Rear half of a small tilting camera housing; the front half is fixed. The origin is on the tilt axis, with x across, y up and z along the line of sight.

The halves meet at z = 0. There the front's outline has corners at (12.8, ±10), (-9, 10), (-12.8, ±5.5) and (-8.3, -10), rounded by 2.5 mm at x = 12.8 and 2 elsewhere. It offers two sockets, 1.72 mm in diameter and over 2.6 mm deep, at (8.5, -5.5) and (-0.5, 5.8). Each half carries half of two 6 mm trunnions, which reach x = ±17. A flat ribbon 0.2 mm thick leaves the sensor straight backward at y = -0.7, somewhere between x = -7 and 1.

The camera turns 90°, from level to straight down, and a fixed wall stands 12.7 mm behind the axis. It must survive a 1 m fall of the 115 g aircraft. It is never opened again. We need 200,000 a year.

The wall behind decides the shape. The shell is 9 mm deep and 10 mm high on each side of the axis, so a square rear corner would reach √(9² + 10²) = 13.5 mm and hit the wall at 12.7. The rear edges are therefore rounded by 5 mm, which brings the reach down to 11.4 mm.

It is an ABS injection moulding with walls of 1.05 mm, drawn along the line of sight. The half trunnions lie on the joint face, so they need no slides. They are cored with a 3.6 mm bore, which leaves walls of 1.2 mm and avoids sinks in a bearing surface.

Two 1.6 mm pegs with tapered ends enter the 1.72 mm sockets and are glued. They stand on 2.4 mm columns from the rear wall. A slot 9 mm wide and 1.2 mm high lets the ribbon out straight behind the sensor. The fall is still to be tested.

The model, in CadQuery:

```python
"""Camera back."""

import math
import cadquery as cq

WALL = 1.0
RIB_DRAFT = 0.6
TRUNNION_D = 6
TRUNNION_X = 17
CAMERA = [(12.8, -10, 2.5), (12.8, 10, 2.5), (-9, 10, 2), (-12.8, 5.5, 2), (-12.8, -5.5, 2), (-8.3, -10, 2)]  # seen from the front
CAMERA_BACK, CAMERA_WALL = 9, 1.05
CAMERA_PEGS = [(8.5, -5.5), (-0.5, 5.8)]
Z = cq.Vector(0, 0, 1)


def tan(degrees):
    return math.tan(math.radians(degrees))


def outline(points, inset=0):
    """A sketch from anticlockwise corners (x, y, radius), drawn inset inside them."""
    corners = []
    for a, b, c in zip(points[-1:] + points[:-1], points, points[1:] + points[:1]):
        a, b, c = cq.Vector(*a[:2]), cq.Vector(*b[:2]), cq.Vector(*c[:2])
        u, v = (b - a).normalized(), (c - b).normalized()
        corners.append((b + Z.cross(u + v) * (inset / (1 + u.dot(v)))).toTuple())
    sketch = cq.Sketch().polygon([corner[:2] for corner in corners + corners[:1]])
    for corner, (_, _, r) in zip(corners, points):
        sketch = sketch.reset().vertices(cq.selectors.NearestToPointSelector(corner)).fillet(r)
    return sketch.reset()


def camera_body(wall=0):
    rounded = (
        cq.Workplane("XY", origin=(0, 0, (5 - CAMERA_BACK) / 2))
        .box(40, 20 - 2 * wall, CAMERA_BACK + 5 - 2 * wall)
        .edges("|X")
        .fillet(5 - wall)
        .union(cq.Workplane("XY").box(40, 24, 6))
    )
    return (
        cq.Workplane("XY")
        .placeSketch(outline(CAMERA, wall))
        .extrude(-(CAMERA_BACK - wall + 1), taper=2)
        .intersect(rounded)
    )


trunnion_half = (
    cq.Workplane("YZ")
    .moveTo(-TRUNNION_D / 2, 0)
    .threePointArc((0, -TRUNNION_D / 2), (TRUNNION_D / 2, 0))
    .close()
    .extrude(TRUNNION_X, both=True)
)
trunnion_core = (
    cq.Workplane("YZ", origin=(10, 0, 0))
    .circle((TRUNNION_D - 2.4) / 2)
    .extrude(TRUNNION_X - 11.2)
)

part = (
    camera_body()
    .union(trunnion_half)
    .cut(camera_body(CAMERA_WALL))
    .cut(trunnion_core)
    .cut(trunnion_core.mirror("YZ"))
)

# pegs, and the slot for the ribbon
pegs = (
    cq.Workplane("XY", origin=(0, 0, -CAMERA_BACK))
    .pushPoints(CAMERA_PEGS)
    .circle(2.4 / 2 + CAMERA_BACK * tan(RIB_DRAFT))
    .extrude(CAMERA_BACK, taper=RIB_DRAFT)
    .intersect(camera_body(WALL / 2))
)
pins = cq.Workplane("XY").pushPoints(CAMERA_PEGS).circle(1.6 / 2).extrude(2.2)
tips = (
    cq.Workplane("XY", origin=(0, 0, 2.2))
    .pushPoints(CAMERA_PEGS)
    .circle(1.2 / 2 + 0.35 * tan(30))
    .extrude(0.35, taper=30)
)
slot = cq.Workplane("XY").box(9, 1.2, 7, centered=False).translate((-7.5, -1.3, -12))

result = part.union(pegs).union(pins).union(tips).cut(slot)
```
